A firefighting robot's open-topped steel hull, 500 mm wide and 1,366 long at the top, with 4 mm walls, needs a flat seat for its removable lids. A sponge gasket lies between. Measure x from the hull's front and y from its centreline. The lids meet at x = 366. Their M6 screws stand at y = ±233 with x = 42, 300, 380, 510, 704, 898, 1,022, 1,092 and 1,327. More stand at x = 14 and 1,352 (y = 0, ±175), x = 353 (y = 0) and x = 380 (y = 0, ±120). All those at x = 380 also hold the foot of a steel cowl on the rear lid, whose front wall stands 45 mm high and 2 thick across the hull. These must pass from above: a battery of 210 x 404 and its clamp of 36 x 448, both centred at x = 146; a tray of 190 x 410 at x = 495; a plate of 176 x 420 at x = 756; and two track motors, each 420 long and 130 wide, lowered between x = 906 and 1,326. It carries gasket pressure and people stepping on the lids, in rain and hose water. 100 are needed a year.

The seat has to be flat and unbroken, because every joint in it would be a leak under the sponge. I therefore cut the whole frame in one piece from 6 mm S235 by laser, and weld it to the hull's top edge. Six millimetres gives an M6 screw one diameter of thread, so the 28 holes are tapped straight through and need no weld nuts. They open into the hull, so the screws are set with thread locker, which also keeps water from running down their threads.

The side bands are 32 mm wide, which puts the screws near their middle. That leaves openings 436 mm wide, 8 mm clear of the widest plate on each side. The battery's clamp is longer than that, so a notch 44 mm wide and 454 across lets it through and still leaves 23 mm of band.

A 50 mm crossbar lies under the joint between the lids. It carries screws on each side of the joint, 13 and 14 mm from it, so either lid can come off while the other stays sealed. Alone, the crossbar is too weak for a person: 1,000 N in the middle of its 436 mm gives up to 109 N m, or 363 MPa in 50 x 6 mm, and S235 yields at 235. The cowl's front wall, screwed to it through the rear lid, carries that at about 160 MPa, so nobody may step on the joint while the cowl is off.

CAD program (build123d, mm):

```python
"""Rim. x = 0 lies 672 mm behind the hull's front, and z = 0 on the hull's top edge."""

from build123d import *

LEFT, RIGHT = SIDES = (-1, 1)
BASE = (Align.CENTER, Align.CENTER, Align.MIN)
UP, DOWN = (0, 0, 1), (0, 0, -1)
COARSE = {3: 0.5, 4: 0.7, 5: 0.8, 6: 1, 8: 1.25, 10: 1.5, 12: 1.75}
HULL_HALF = 250
HULL_FRONT = -672
HULL_TOP_REAR = 694
RIM_T, RIM_OPEN_HALF, RIM_OPENINGS = 6, 218, [(-644, -331), (-281, 666)]
EDGE_SCREW_Y = 233
HATCH_SCREWS = [(x, s * EDGE_SCREW_Y) for x in (-630, -372) for s in SIDES] + [(-658, y) for y in (-175, 0, 175)] + [(-319, 0)]
DECK_SCREWS = [(x, s * EDGE_SCREW_Y) for x in (420, 655) for s in SIDES] + [(680, y) for y in (-175, 0, 175)]
PEDESTAL_SCREWS = [(x, s * EDGE_SCREW_Y) for x in (-292, -162, 32, 226, 350) for s in SIDES] + [(-292, y) for y in (-120, 0, 120)]
EDGE_SCREWS = HATCH_SCREWS + DECK_SCREWS + PEDESTAL_SCREWS
BATTERY_X = -526
TIE_ROD_Y = 214


def frame(origin, z_dir=UP, x_dir=None):
    return Location(Plane(origin, x_dir=x_dir, z_dir=z_dir))


def tapped(at, along, size, length, through=False):
    """A tapped hole; size is a coarse metric diameter, or (diameter, pitch)."""
    d, pitch = size if isinstance(size, tuple) else (size, COARSE[size])
    return dict(at=tuple(at), along=tuple(along), d=round(d - pitch + 0.001, 1) if d < 14 else round(4 * (d - pitch)) / 4, depth=length if through else length + 3 * pitch,
                tap=d, pitch=pitch, tap_depth=length, through=through)


def drill(holes):
    """Cuts holes into the part that is being built; blind ones end in the drill's point."""
    for hole in holes:
        with Locations(frame(hole["at"], hole["along"])):
            Cylinder(hole["d"] / 2, hole["depth"], align=BASE, mode=Mode.SUBTRACT)
            if "tap" in hole:
                Cylinder(hole["tap"] / 2, hole["tap_depth"], align=BASE, mode=Mode.SUBTRACT)
            if not hole["through"]:
                with Locations((0, 0, hole["depth"])):
                    Cone(hole["d"] / 2, 0, 0.3 * hole["d"], align=BASE, mode=Mode.SUBTRACT)


def panel(xs, half, radius, mode=Mode.ADD):
    """Adds or cuts a round-cornered rectangle, symmetric about the x axis, in the sketch that is being drawn."""
    with Locations((sum(xs) / 2, 0)):
        RectangleRounded(xs[1] - xs[0], 2 * half, radius, mode=mode)


RIM_HOLES = [tapped((x, y, RIM_T), DOWN, 6, RIM_T, True) for x, y in EDGE_SCREWS]


def rim_sketch():
    with BuildSketch() as sketch:
        panel((HULL_FRONT, HULL_TOP_REAR), HULL_HALF, 2)
        for opening in RIM_OPENINGS:
            panel(opening, RIM_OPEN_HALF, 8, Mode.SUBTRACT)
        panel((BATTERY_X - 22, BATTERY_X + 22), TIE_ROD_Y + 13, 4, Mode.SUBTRACT)  # passes the battery clamp
    return sketch.sketch


with BuildPart() as rim:
    extrude(rim_sketch(), RIM_T)
    drill(RIM_HOLES)

result = rim.part
```
